Three gears spaced evenly round a servo motor's axis drive one joint of a robot arm, and this part turns all three. Each has 72 teeth of module 1.25 at 20°, sits 56.25 mm from the motor's axis, and lies between 18 and 32 mm from the nose of the motor's shaft. The shaft has a 19 mm bore, 32 mm deep with a flat floor, a slot for a 6 mm key, and an M6 thread beyond the floor. A free space 40 mm across continues past the gears. Torque is 20 N m, with 40 at peak, reversing at every move, in oil. There are two such joints per robot and 1,000 robots a year, so 2,000 pieces.

Because three gears surround the pinion, their side forces cancel and only torque reaches the shaft. A plain shank is therefore enough: 19 mm across, standing on the floor of the motor's bore. An M6 screw through a 6.6 mm hole draws it home, and its head can stay outside, as there is room past the tip.

The centre distance fixes 18 teeth. I make them 18 mm wide, 2 mm over the gears at each side, so that small errors along the shaft don't matter. At 40 N m each mesh carries 40 / 0.01125 / 3 = 1.2 kN, about 220 MPa at the tooth root over 14 mm of contact. That and the constant reversing call for case-hardened 16MnCr5, hobbed and then ground.

The key carries 40 / 0.0095 = 4.2 kN. Its slot is 3.5 mm deep and leaves 2.7 mm of steel over the screw's hole.

The model, in CadQuery:

```python
"""Arm pinion. Z runs into the motor: the nose of its shaft is at z = -12, the floor of the bore at z = 20."""

import math
import cadquery as cq


def polar(radius, angle):
    return radius * math.cos(math.radians(angle)), radius * math.sin(math.radians(angle))


LEAD_IN = 0.8
module, teeth = 1.25, 18
tip, width = -46, 18
shank, reach = 19, 20
key = (6, 20, 3.5)  # width, length, depth
hole = 6.6


def gear(module, teeth, start, width, phase=0, backlash=0.1):
    """A 20 degree involute spur gear with a tooth at the angle phase."""
    pitch = module * teeth / 2
    base, root, tip = pitch * math.cos(math.radians(20)), pitch - 1.25 * module, pitch + module

    def half_tooth(r):
        pressure = math.acos(min(base / r, 1))
        thickness = (math.pi * module / 2 - backlash) / (2 * pitch)
        return math.degrees(thickness + math.tan(math.radians(20)) - math.radians(20) - math.tan(pressure) + pressure)

    radii = (base, (base + tip) / 2, tip)
    foot = half_tooth(base)
    profile = cq.Workplane("XY", origin=(0, 0, start)).moveTo(*polar(base, phase - foot))
    for k in range(teeth):
        mid, after = phase + 360 * k / teeth, phase + 360 * (k + 1) / teeth
        rise, fall = ([polar(r, mid + side * half_tooth(r)) for r in radii] for side in (-1, 1))
        profile = (
            profile.threePointArc(rise[1], rise[2])
            .lineTo(*fall[2])
            .threePointArc(fall[1], fall[0])
            .lineTo(*polar(root, mid + foot))
            .lineTo(*polar(root, after - foot))
            .lineTo(*polar(base, after - foot))
        )
    return profile.close().extrude(width)


top = tip + width
shaft = (
    cq.Workplane("XY", origin=(0, 0, top))
    .circle(shank / 2)
    .extrude(reach - top)
    .faces(">Z")
    .chamfer(LEAD_IN)
)
bore = cq.Workplane("XY", origin=(0, 0, tip)).circle(hole / 2).extrude(reach - tip)

keyway_floor = cq.Plane(
    origin=(shank / 2 - key[2], 0, reach - 4 - key[1] / 2), xDir=(0, 0, 1), normal=(1, 0, 0)
)
keyway = cq.Workplane(keyway_floor).slot2D(key[1], key[0]).extrude(key[0])

result = gear(module, teeth, tip, width).union(shaft).cut(bore).cut(keyway)
```
